The arm of a radial drill slides on a ground column 349.9 mm in diameter, by a cast barrel 410 mm outside and 350 inside. At each end of the barrel a felt ring, 350 x 366 x 8 mm, must be held against the end face to keep chips out and oil in. Design the holder. The end face has six M5 holes, 12 mm deep, evenly spaced on a 380 mm circle. The barrel is slit 6 mm wide along one side, midway between two of these holes, and closes slightly each time it is clamped. Other parts come within 26 mm of the end faces at the ends of travel. Coolant and chips fall on it. Quantity: 240 a year.

Two steps in the bore do the work. The first, 364 mm across and 7 mm deep, is the felt's pocket. The second is a lip of 352 mm bore that covers the felt and clears the column by 1 mm all round, so steel never touches the ground skin.

A pocket just as deep and as wide as the felt wouldn't squeeze it: the felt's 350 mm bore would stand 0.05 mm off the column, no closer than the barrel's own. So the pocket is 1 mm shallower and 2 mm narrower than the felt; that nips the felt by 1 mm against the end face and presses it about 1 mm onto the column all round.

The ring is 15 mm high, well inside the 26 mm, and 400 mm outside, so it stays within the barrel's edge. The M5 heads lie in counterbores 7 mm deep and finish 2 mm under the surface. Between the felt's pocket and the screw holes 5.25 mm of wall remains.

A closed ring would resist the barrel as it clamps and drag on its screws. I cut the same 6 mm slit through it, in line with the barrel's. S235 is enough for a part that carries no load; it is blackened and oiled, since bare it would rust under the coolant. It is turned from a rolled ring, because a solid disc would go mostly into chips. The outer edge has a 2 mm chamfer.

CAD program (FreeCAD, mm):

```python
"""Wiper ring."""

import math
import FreeCAD as App
import Part
from FreeCAD import Vector


def toward(start, length, angle):
    """The point that lies so far from start, at that angle."""
    return (start[0] + length * math.cos(math.radians(angle)), start[1] + length * math.sin(math.radians(angle)))


def circle_of(count, radius, start=0, centre=(0, 0)):
    return [toward(centre, radius, start + 360 * k / count) for k in range(count)]


CLEAR = {3: 3.4, 4: 4.5, 5: 5.5, 6: 6.6, 8: 9, 10: 11, 12: 13.5, 16: 17.5, 24: 26}
SINK = {4: 8, 5: 10, 6: 11, 8: 15, 10: 18, 12: 20}
SLIT = 6
WIPER_H = 15
WIPER_SCREWS = circle_of(6, 190, 30)
FELT_D, FELT_T = 366, 8
FELT_NIP = 1  # the pocket squeezes the felt by so much, in its thickness and all round
WIPER_OUTSIDE = [(200, 0), (200, WIPER_H - 2), (198, WIPER_H)]
WIPER_INSIDE = [(FELT_D / 2 - FELT_NIP, 0), (FELT_D / 2 - FELT_NIP, FELT_T - FELT_NIP), (176, FELT_T - FELT_NIP), (176, WIPER_H)]


def block(x0, x1, y0, y1, z0, z1):
    return Part.makeBox(x1 - x0, y1 - y0, z1 - z0, Vector(x0, y0, z0))


def sunk_holes(thread, far, seat, near, at):
    """Clearance holes from far to the head's seat, counterbored from there to near."""
    holes = []
    for x, y in at:
        holes.append(Part.makeCylinder(CLEAR[thread] / 2, seat - far, Vector(x, y, far)))
        holes.append(Part.makeCylinder(SINK[thread] / 2, near - seat, Vector(x, y, seat)))
    return holes


def turned(profile):
    """Revolves a closed profile of (r, z) about z."""
    points = [Vector(r, 0, z) for r, z in profile]
    face = Part.Face(Part.makePolygon(points + points[:1]))
    return face.revolve(Vector(0, 0, 0), Vector(0, 0, 1), 360)


def make_wiper_ring():
    ring = turned(WIPER_OUTSIDE + WIPER_INSIDE[::-1])
    ring = ring.cut(block(-210, -170, -SLIT / 2, SLIT / 2, 0, WIPER_H))
    return ring.cut(sunk_holes(5, 0, 8, WIPER_H, WIPER_SCREWS))


result = make_wiper_ring()
Part.show(result)
```
